- Carries heat from a small computer and a power board to the lid of a dust-tight, vented box that works in vacuum, so nothing cools by air.
- Datum: the computer's centre, on the plane of the wall's bosses; x right, y up, z into the box, mm.
- Computer: 3 W, M2.5 screws at (±29, ±11.5) into the bosses. Its back is at z 5, on 3 mm spacers over the strap. The chip in the middle of its back, 16 × 14, meets the strap through a soft insulating pad 14 × 14, 1.5 thick when squeezed. One more boss, M3, at (29, -48).
- Lid: underside at y 26, met through a soft pad 60 × 10, 1.5 thick when squeezed, centred at z 10.
- Power board: about 1 W, lost by a converter that gives 7.5 W at some 90% efficiency; back face at z 5, from y -22 down. Its warm area is 30 × 30, centred at (3, -38), with a pad 3 thick when squeezed.
- Keep clear of the board's 9 mm boss at (-30, -26) and of bare pins near x -28, y -60 to -38.
- 10 a year.

Conduction is the main way out, so this is a plain aluminium sheet with one bend: laser-cut 5052-H32, which bends without cracking. It needs no tooling.

The sheet is 2 mm thick and 68 wide. From the computer's centre to the middle of the lid's pad is about 31 mm along the sheet, which carries the heat of both boards there, so 4 W cost 4 × 0.031 / (138 × 0.068 × 0.002) = 7 K. The power board's 1 W first climbs 38 mm, mostly in the narrower leg, for another 1 × 0.038 / (138 × 0.046 × 0.002) = 3 K. The top flange is 15 deep and lies at y 24.5, which leaves the pad its 1.5 mm. The bend has a 2 mm inside radius.

With its face at z 2, the strap leaves the power board's pad 3 mm. The lower left corner is cut away below y -17 and left of x -12. That clears the board's boss and live pins, and leaves a leg 46 wide behind the whole warm area. The computer's four screws and one M3 at the leg's foot hold it.

The model, in OpenSCAD:

```openscad
// Heat strap.

$fn = 96;
eps = 0.01;

BODY_TOP = 235;
LID_T = 3;
WALL_TOP = BODY_TOP - LID_T;
STRAP_T = 2;
STRAP_W = 68;
STRAP_BELOW = 55;
STRAP_FLANGE = 15;
STRAP_NOTCH = [-12, -17];
STRAP_SCREWS = [29, 48];
COMPUTER_AT = [24, 206];
COMPUTER_HOLES = [58, 23];
PAD_GAP = 1.5;
CLEAR_2_5 = 2.9;
CLEAR_3 = 3.4;

FLANGE_TOP = WALL_TOP - PAD_GAP;  // the flange's top face, above the ground; STRAP_TOP is the same face from the computer's centre
STRAP_TOP = FLANGE_TOP - COMPUTER_AT[1];

knee = STRAP_TOP - 3 * STRAP_T;

function arc(centre, r, from, to, steps = $fn / 4) =
    [for (i = [0:steps]) let (a = from + (to - from) * i / steps) centre + r * [cos(a), sin(a)]];

// A strap's face, up to that height. It lies behind the middle of its board, and keeps clear of the headers' pins.
module strap_outline(top) {
    difference() {
        translate([-STRAP_W / 2, -STRAP_BELOW])
            square([STRAP_W, top + STRAP_BELOW]);
        translate([STRAP_SCREWS[0], -STRAP_SCREWS[1]])
            circle(d = CLEAR_3);
        translate(STRAP_NOTCH - [STRAP_W, STRAP_BELOW])
            square([STRAP_W, STRAP_BELOW]);
        for (x = [-1, 1], y = [-1, 1])
            translate([x * COMPUTER_HOLES[0] / 2, y * COMPUTER_HOLES[1] / 2])
                circle(d = CLEAR_2_5);
    }
}

// The flange's section, with the bend's two radii about one centre.
module flange() {
    bend = [STRAP_TOP - 2 * STRAP_T, 2 * STRAP_T];
    polygon(concat(
        [[knee - eps, 0]],
        arc(bend, 2 * STRAP_T, -90, 0),
        [[STRAP_TOP, STRAP_FLANGE], [STRAP_TOP - STRAP_T, STRAP_FLANGE]],
        arc(bend, STRAP_T, 0, -90),
        [[knee - eps, STRAP_T]]
    ));
}

union() {
    linear_extrude(STRAP_T)
        strap_outline(knee);
    rotate([90, 0, 90])
        linear_extrude(STRAP_W, center = true)
            flange();
}
```
